A luggage trolley's handle swings up and must then be locked to the frame. Your part is that lock: it stays on the handle, is put on by hand and taken off with a finger.

The datum is its own turning axis, which crosses the handle between two 12 mm tubes with 1.2 mm walls, axes at ±88.3 from the middle. Their inner walls will be holed to suit. The legs can be sprung apart for fitting.

The frame's top bar is 12 mm round, parallel to this axis and 13.4 mm from it. It is straight to ±69. Pulling the trolley forces bar and axis apart with 360 N in total. Shaking and play must not free it, and when not in use it should stay where it is left and not rattle.

It is used outdoors. We need 100,000 a year.

One bent 5 mm wire can be pivot, hooks and finger pull together. Spring steel is needed, because the hooks must give each time they pass the bar.

Two hooks stand at ±62, on the bar's straight length. Their inside radius is 6.25 mm, 0.25 more than the bar's. They wrap 36° past the line from axis to bar. The mouth then comes within 18.2 mm of the axis, while the bar's far side is at 19.4, so it snaps past 1.2 mm. The pull runs in line from bar to axis and cannot turn the hooks off.

Each hook carries 180 N, 20 mm from the handle's inner wall: 180 × 20 / 12.3 = 293 MPa.

Beyond the hooks the wire curves outward and joins in a bridge for the finger. Friction of its ends on the tubes' far walls holds the catch still. With square corners at the bridge the ends would reach ±92.5 and press there by only 0.1 mm, or about 5 N, and the catch would drop: friction gives 2 × 5 × 0.15 × 2.5 = 4 Nmm, while its weight takes 0.46 N × 26 mm = 12 Nmm. So both corners are bent to 92°. Each end then stands 1.6 mm further out before fitting, at ±94.1, and presses with about 60 N; that gives 2 × 60 × 0.15 × 2.5 = 45 Nmm, which holds the catch. The program draws the catch free; fitting brings its arms upright and its hooks to ±62. It is made on a wire bender, chromium plated and baked against hydrogen embrittlement.

The part in OpenSCAD (millimetres):

```openscad
// Catch.

$fn = 96;

TUBE_D = 12;
FRAME_TOP = 445;
RIVET_Z = 383;
ROD_D = 5;  // the catch's wire
ROD_R = 8;
KNEE_Y = TUBE_D;  // the open handle lies behind the top bar, parallel to the frame
CATCH_Z = 68;
CATCH_X = 62;
CATCH_END_X = 92.5;  // the ends spring against the handle's far walls, which steadies catch and handle
CATCH_FREE = 2;  // degrees that both corners of the tongue stand open before fitting, for 60 N at the ends
CATCH_ON = (TUBE_D + ROD_D) / 2;
CATCH_R = CATCH_ON + 0.25;
CATCH_PAST = 36;  // degrees past centre, for a snap of 1.2
CATCH_LEAD = 100;  // bend from the hook into the finger tongue
CATCH_TONGUE = 16;
CATCH_REACH = norm([KNEE_Y, CATCH_Z - (FRAME_TOP - RIVET_Z)]);  // from its pivot to the top bar
CATCH_SLANT = asin(CATCH_R / CATCH_REACH);

// Unit vector in the YZ plane, in degrees from +y towards +z.
function direction(angle) = [0, cos(angle), sin(angle)];

function unit(v) = v / norm(v);

// The part of v that is square to the unit vector t, at unit length.
function square_to(v, t) = unit(v - t * (v * t));

// v turned about the unit vector axis.
function turned(v, axis, angle) =
    v * cos(angle) + cross(axis, v) * sin(angle) + axis * (axis * v) * (1 - cos(angle));

// A path is a list of [point, tangent]; line and arc leave out their start.
function line(start, end) = [[end, unit(end - start)]];

function arc(start, tangent, end) =
    let (
        chord = end - start,
        side = square_to(chord, tangent),
        angle = 2 * atan2(chord * side, chord * tangent),
        r = norm(chord) / (2 * sin(angle / 2)),
        steps = ceil($fn * angle / 360)
    )
    [for (i = [1:steps])
        let (a = angle * i / steps)
        [start + r * (tangent * sin(a) + side * (1 - cos(a))),
         tangent * cos(a) + side * sin(a)]];

// The top bar's place is CATCH_REACH above the ends; each hook rises on the -y side and wraps over it.
function catch_path() =
    let (
        inward = [-1, 0, 0],
        rise = direction(90 + CATCH_SLANT),
        past = direction(-CATCH_PAST),
        tongue = direction(CATCH_LEAD - CATCH_PAST),

        end = [CATCH_END_X, 0, 0],
        knee = [CATCH_X, 0, 0],
        bar = [CATCH_X, 0, CATCH_REACH],
        root_end = knee + rise * sqrt(pow(CATCH_REACH, 2) - pow(CATCH_R, 2)),
        out = direction(90 - CATCH_PAST),
        hook_end = bar + out * CATCH_R,
        lead_end = hook_end + out * CATCH_R + direction(CATCH_LEAD - CATCH_PAST - 90) * CATCH_R,
        corner = lead_end + tongue * CATCH_TONGUE,

        // the knee is square, so its arc starts and ends ROD_R from it
        bend_start = knee - inward * ROD_R,
        bend_end = knee + rise * ROD_R,
        // the tongue's corners stand open, so their arcs turn less and start nearer
        turn = 90 - CATCH_FREE,
        tip = ROD_R * tan(turn / 2),
        tip_start = corner - tongue * tip,
        tip_end = corner + inward * tip,

        arm = concat(
            [[end, inward]],
            line(end, bend_start),
            arc(bend_start, inward, bend_end),
            line(bend_end, root_end),
            arc(root_end, rise, hook_end),
            arc(hook_end, past, lead_end),
            line(lead_end, tip_start)
        ),
        // before fitting, each arm leans outward, turned about its corner of the tongue
        axis = cross(tongue, inward),
        leaning = [for (s = arm)
            [corner + turned(s[0] - corner, axis, CATCH_FREE), turned(s[1], axis, CATCH_FREE)]],
        last = leaning[len(leaning) - 1],
        half = concat(leaning, arc(last[0], last[1], tip_end))
    )
    concat(half, [for (i = [len(half) - 1:-1:0])
        let (p = half[i][0], t = half[i][1])
        [[-p.x, p.y, p.z], [t.x, -t.y, -t.z]]]);

// Circles square to the path; u carries their first point's direction along without twist.
function rings(path, r, u, i = 0) =
    i == len(path) ? [] :
    let (
        p = path[i][0],
        t = path[i][1],
        v = square_to(u, t),
        w = cross(t, v)
    )
    concat(
        [[for (j = [0:$fn - 1])
            let (a = 360 * j / $fn)
            p + r * (v * cos(a) + w * sin(a))]],
        rings(path, r, v, i + 1)
    );

module wire(path, d) {
    n = $fn;
    count = len(path);
    points = [for (ring = rings(path, d / 2, direction(0))) for (p = ring) p];
    sides = [for (i = [0:count - 2]) for (j = [0:n - 1])
        let (
            k = (j + 1) % n,
            a = i * n + j,
            b = i * n + k
        )
        for (face = [[a, a + n, b + n], [a, b + n, b]]) face];
    start_cap = [for (j = [0:n - 1]) j];
    end_cap = [for (j = [n - 1:-1:0]) (count - 1) * n + j];

    polyhedron(points = points, faces = concat([start_cap], sides, [end_cap]), convexity = 6);
}

path = catch_path();
d = ROD_D;

wire(path, d);  // the free ends lean with the arms
```
